In an underwater spear launcher, this prop stands under a latch that presses down on it with 33 N, and a solenoid swings it away to fire. From its 3 mm pivot pin, it carries a 3 x 7 x 3 mm ball bearing on a 3 mm pin, 36 mm away and leaning 14 degrees aft, on which the latch, 4 mm thick, rests and pushes along the line to the pivot, tipped 1 degree forward, so that the prop leans on the pocket's front wall; a 6 mm plunger runs fore and aft 24.5 mm above the pivot, with a 2 mm cross pin, 10 mm long, that starts 8.5 mm aft and pulls 4 mm further. The pocket around it is 11.2 mm wide and floods with salt water; 100 a year.

The plunger runs straight through the place where the prop has to stand, so I make it a fork. Two 2 mm cheeks leave 6.6 mm for the 6 mm plunger, and below it they join in a solid leg. At 10.6 mm overall it moves freely in the pocket. Bosses inside the fork keep the bearing in the middle, with 0.1 mm of play on each side. That shape suits nylon powder printing in PA12, laid on its side so that the layers run along the load. The bosses taper to 4.2 mm, 0.1 mm less than the bearing's inner ring: at 4.7 mm they would be 0.4 mm wider than that ring, and could rub on what turns round it.

A pull of 4 mm at 24.5 mm swings it by about 9 degrees. The cheeks then sink 1.7 mm past the cross pin, which stays level, so the pin runs in upright slots with 2.1 mm of room above it.

The arms are 7 mm wide and knee aft to meet the cross pin, 2.3 mm off the straight line from pivot to bearing. With that offset, 33 N makes about 4 MPa beside the slots, little for PA12.

The model, in CadQuery:

```python
"""Sear. A forked prop under the latch. The plunger's pin runs in its slots and swings the bearing out from under the latch.
Y runs aft and Z up from the launcher's tilt axis; the prop's own pivot lies at SEAR_PIN."""

import math
import cadquery as cq

SIDES = (-1, 1)  # left, right
EDGE = 0.5
PRINT_PLAY = 0.2
SEAR_PIN = (133.5, -6.5)
SEAR_PIN_D = 3
SEAR_R = 36
SEAR_LEAN = 14
SEAR_W, SEAR_CHEEK, SEAR_ARM, SEAR_BRIDGE, SEAR_SLOT = 10.6, 2, 7, 11, (-0.4, 2.1)  # the centres of the slot's round ends lie so far above the plunger's axis
ROLLER = (3, 7, 3)
ROLLER_RACE = 4.3
CAN_Z = 18
PLUNGER_PIN_Y = 142
PLUNGER_PIN_D = 2


def polar(radius, angle):
    return radius * math.cos(math.radians(angle)), radius * math.sin(math.radians(angle))


ROLLER_AT = cq.Vector(SEAR_PIN) + cq.Vector(polar(SEAR_R, 90 - SEAR_LEAN))

knee, gap = cq.Vector(PLUNGER_PIN_Y, CAN_Z), SEAR_W - 2 * SEAR_CHEEK

profile = cq.Sketch()
for end in (cq.Vector(SEAR_PIN), ROLLER_AT):
    arm = end - knee
    angle = math.degrees(math.atan2(arm.y, arm.x))
    profile = profile.push([(knee + end) * 0.5]).slot(arm.Length, SEAR_ARM, angle).reset()
profile = (
    profile.push([knee + cq.Vector(0, sum(SEAR_SLOT) / 2)])
    .slot(SEAR_SLOT[1] - SEAR_SLOT[0], PLUNGER_PIN_D + PRINT_PLAY, 90, mode="s")
    .reset()
    .clean()
)

sear = (
    cq.Workplane("YZ")
    .placeSketch(profile)
    .extrude(SEAR_W / 2, both=True)
    .cut(
        cq.Workplane("XY", origin=(0, PLUNGER_PIN_Y, SEAR_BRIDGE))
        .box(gap, SEAR_R, SEAR_R, centered=(True, True, False))
    )
)

# two bosses meet the roller's inner ring and stay within its edge, even with the pin's play in its hole
for way in SIDES:
    boss = cq.Solid.makeCone(
        ROLLER[1] / 2 - EDGE,
        ROLLER_RACE / 2 - PRINT_PLAY / 4,
        (gap - ROLLER[2] - PRINT_PLAY) / 2,
        pnt=cq.Vector(way * gap / 2, ROLLER_AT.x, ROLLER_AT.y),
        dir=cq.Vector(-way, 0, 0),
    )
    sear = sear.union(cq.Workplane(obj=boss))

for (y, z), d in (
    (SEAR_PIN, SEAR_PIN_D + PRINT_PLAY),
    ((ROLLER_AT.x, ROLLER_AT.y), ROLLER[0] + PRINT_PLAY / 2),
):
    sear = sear.cut(cq.Workplane("YZ").moveTo(y, z).circle(d / 2).extrude(SEAR_W, both=True))

result = sear
```
